- Catches rice that misses or sticks, under the outlet of a forming machine. The operator pulls it out to the front and empties it.
- Datum: the base sheet's top, on the centre line at the machine's front; y rearward.
- Crumbs fall through an opening from x = -58 to 58, y = 89 to 172, and, while the beam overhead stands fully forward, off its sloping cover's rear edge at y = 152.5, from x = -140 to 140.
- Six pins stand 3 mm high: inner faces at x = ±150.5 (y = 75 and 245), and front faces at y = 280.5 (x = ±80).
- A moving beam passes overhead; its screw tips are 14.5 mm above the sheet.
- Load: a few hundred grams of wet rice.
- Daily hot wash. 300 a year.

Low headroom shapes this part. At 11 mm high it passes 3.5 mm under the beam's screw tips, both in place and while it is drawn out.

The floor is 297 x 240 mm, from y = 40 to 280. That covers the whole opening and overlaps the cover's 280 mm edge by 8.5 mm each side. Side and rear pins locate it; the front is free, so it slides out without being lifted. Between the side pins it has 3.5 mm of play in all, and needs most of it: 297 mm of polypropylene grows by about 1.8 mm when it comes 40 °C warmer from the wash (297 x 0.00015 x 40), and moulding alone can put the width out by 1 mm. A floor 300 mm wide would leave only 0.5 mm, and the warm tray would not go in. Even when the tray lies against the pins of one side, the inside of its rim stands over 5 mm outside the cover's edge.

I choose polypropylene for hot washing and mould it with a 2 mm wall. The sides lean out by 5°, which releases the mould and helps rice slide out. The bottom edge is rounded inside and out, so no sharp corner holds starch.

A flat lip, 100 mm wide, reaches about 11 mm forward from the rim as a grip.

The model, in CadQuery:

```python
"""Crumb tray. It lies on the pan under the outlet, between six pins, and is drawn out under the beam by its grip.

The origin is the middle of its underside, which lies at y = 160 from the brief's datum.
"""

import math
import cadquery as cq

CRUMB_TRAY = (297, 240)  # the floor; it leaves 3.5 between the side pins, for a tray that is warm from the wash
CRUMB_TRAY_H = 11
CRUMB_TRAY_DRAFT = 5
CRUMB_TRAY_GRIP = (100, 12)
TRAY_WALL = 2
TRAY_R = 8


def rounded(size, radius, grow=0):
    return cq.Sketch().rect(size[0] + 2 * grow, size[1] + 2 * grow).vertices().fillet(radius + grow)


def lean(degrees, length):
    return length * math.tan(math.radians(degrees))


def crumb_tray_body(inset):
    """With the wall as inset, its room."""
    levels = [
        rounded(CRUMB_TRAY, TRAY_R, grow=lean(CRUMB_TRAY_DRAFT, z) - inset).moved(cq.Location(cq.Vector(0, 0, z)))
        for z in (inset, CRUMB_TRAY_H)
    ]
    body = cq.Workplane("XY").placeSketch(*levels).loft(ruled=True)
    return body.faces("<Z").edges().fillet(TRAY_WALL + 1 - inset)


wide, long = CRUMB_TRAY_GRIP
grip = (
    cq.Workplane("XY", origin=(0, -CRUMB_TRAY[1] / 2, CRUMB_TRAY_H - TRAY_WALL))
    .rect(wide, 2 * long)
    .extrude(TRAY_WALL)
    .edges("|Z")
    .fillet(5)
)

tray = crumb_tray_body(0).union(grip).cut(crumb_tray_body(TRAY_WALL))

result = tray
```
